Behind the plastic nose of a shuttle lies the first steel that a post would meet. Heights are above the road, x from the middle, y from the shuttle's centre.
- Two 50 mm square arms meet its back at y = 1,600, x = ±250, from 179 to 229 high.
- A plate lies on its top at 229 and ends at y = 1,625; two upright ones, 3 mm thick, meet it at x = ±317.
- The nose's floor has its inside at 179. It hangs from the beam on M5 screws from below at y = 1,625, x = ±150 and ±550.
- That floor is flat only to y = 1,659 at x = ±600.
- The shuttle, 1,600 kg, meets a post at 3 km/h: 560 J, at worst at the beam's tip. Bending is allowed; touching the steered tyre, over 100 mm behind, is not.
- 40 a year, in road spray.

The arms and the nose's floor set a 50 mm height, so I take 50 x 50 x 3 square tube in S355. It is sawn to 1,200 mm, drilled, welded to the arms and powder coated. Powder doesn't reach far into the tube, and its ends stand open to the spray, so with powder alone the inside would be bare steel and would rust. I therefore have cavity wax sprayed in after coating, with the rivet nuts set and their threads plugged. A lance takes it in from both ends, 600 mm to the middle.

The length follows from the nose. At x = 600 the front face, at y = 1,650, is still 9 mm short of where the floor begins to curve up, and the outer screws have 50 mm of tube beyond them.

A post at the tip bends the 325 mm that overhang the arm. The section yields fully at about 3.3 kN m, or 10 kN at the tip, so 560 J pushes it back some 55 mm. That is about half of the way to the tyre; a test must confirm it.

Four 7 mm holes in the underside, chamfered for flush rivet nuts, give the thin wall its M5 threads.

The part in build123d (millimetres):

```python
"""Bumper beam, drawn along x about its own middle, which lies at y = 1,625 and 204 above the road. Z is up."""

import math
from collections import namedtuple
from build123d import *

Z = Vector(0, 0, 1)
BASE = (Align.CENTER, Align.CENTER, Align.MIN)
SIDES = (1, -1)
WHEELBASE = 2360
AXLE_Y = WHEELBASE / 2
T5 = 4.76
CHIN_Z = 175
BAY = 180
OUTER_Y = AXLE_Y + BAY
TOWER = 50
BUMPER_Y = 1625
BUMPER_HALF = 600
Bore = namedtuple("Bore", "at along d depth kind", defaults=["drilled"])  # or blind, reamed, chamfered, countersunk, tapped, blind tapped
Cut = namedtuple("Cut", "axis section length holes mitres", defaults=[(), (0, 0)])  # a sawn length, about its middle
PITCH = {3: 0.5, 4: 0.7, 5: 0.8, 6: 1, 8: 1.25, 10: 1.5, 12: 1.75, 14: 2, 16: 2}
PANEL_HOLE = 8  # for M5, with room for the plastic to grow
NUT_HOLE = {5: 7, 6: 9, 10: 13}  # for flush rivet nuts
LEAD_IN = 0.5  # the chamfer at the mouth of a fit


def tan(degrees):
    return math.tan(math.radians(degrees))


def core_d(d):
    return round(d - PITCH[d] + 0.01, 1)


def sunk_head(clearance):
    return round(2.04 * clearance, 1)  # ISO 10642, ISO 15065


def mouth_d(hole):
    return {"reamed": hole.d + 2 * LEAD_IN, "chamfered": hole.d + 2 * LEAD_IN, "countersunk": sunk_head(hole.d)}.get(hole.kind)


def bore(holes):
    """Cuts holes in the part that is being built. A blind thread has its core hole three pitches deeper."""
    for hole in holes:
        with Locations(Plane(hole.at, z_dir=hole.along)):
            with Locations((0, 0, -1)):
                Cylinder(hole.d / 2, hole.depth + 1, align=BASE, mode=Mode.SUBTRACT)
            if hole.kind == "blind tapped":
                Cylinder(core_d(hole.d) / 2, hole.depth + 3 * PITCH[hole.d], align=BASE, mode=Mode.SUBTRACT)
            if mouth_d(hole):
                Cone(mouth_d(hole) / 2, hole.d / 2, (mouth_d(hole) - hole.d) / 2, align=BASE, mode=Mode.SUBTRACT)


def nut_seat(at, along, d=5):
    """For a flush rivet nut in a thin wall."""
    return Bore(at, along, NUT_HOLE[d], 6, "chamfered")


def box_tube(w, h, wall):
    return {"type": "box", "w": w, "h": h, "wall": wall, "r": 2 * wall}


def stock_section(section):
    kind = section["type"]
    with BuildSketch() as sketch:
        if kind == "box":
            RectangleRounded(section["w"], section["h"], section["r"])
            offset(amount=-section["wall"], mode=Mode.SUBTRACT)
        elif kind == "tube":
            Circle(section["d"] / 2)
            Circle(section["d"] / 2 - section["wall"], mode=Mode.SUBTRACT)
        elif kind == "angle":
            Rectangle(section["w"], section["wall"], align=Align.MIN)
            Rectangle(section["wall"], section["h"], align=Align.MIN)
        elif kind == "hex":
            RegularPolygon(section["af"] / 2, 6, major_radius=False)
        else:
            Rectangle(section["w"], section["h"])
    return sketch.sketch


CHIN_HOLES = [Bore((side * x, BUMPER_Y, CHIN_Z), Z, PANEL_HOLE, 7) for x in (150, 550) for side in SIDES]
HORN = Cut("Y", box_tube(TOWER, TOWER, 3), BUMPER_Y - TOWER / 2 - OUTER_Y - T5)
BUMPER_BEAM = Cut("X", HORN.section, 2 * BUMPER_HALF, [nut_seat((hole.at[0], 0, -TOWER / 2), Z) for hole in CHIN_HOLES])
cut = BUMPER_BEAM  # its ends stay open, and cavity wax goes in by them after coating

across = {"X": Plane.YZ, "Y": Plane.ZX, "Z": Plane.XY}[cut.axis]
with BuildPart() as piece:
    extrude(across * stock_section(cut.section), cut.length / 2 + (60 if any(cut.mitres) else 0), across.z_dir, both=True)
    if any(cut.mitres):
        for end, mitre in zip((-1, 1), cut.mitres):
            split(bisect_by=Plane(across.z_dir * end * cut.length / 2, z_dir=(across.x_dir * tan(mitre) - across.z_dir) * end))
    bore(cut.holes)

result = piece.part
```
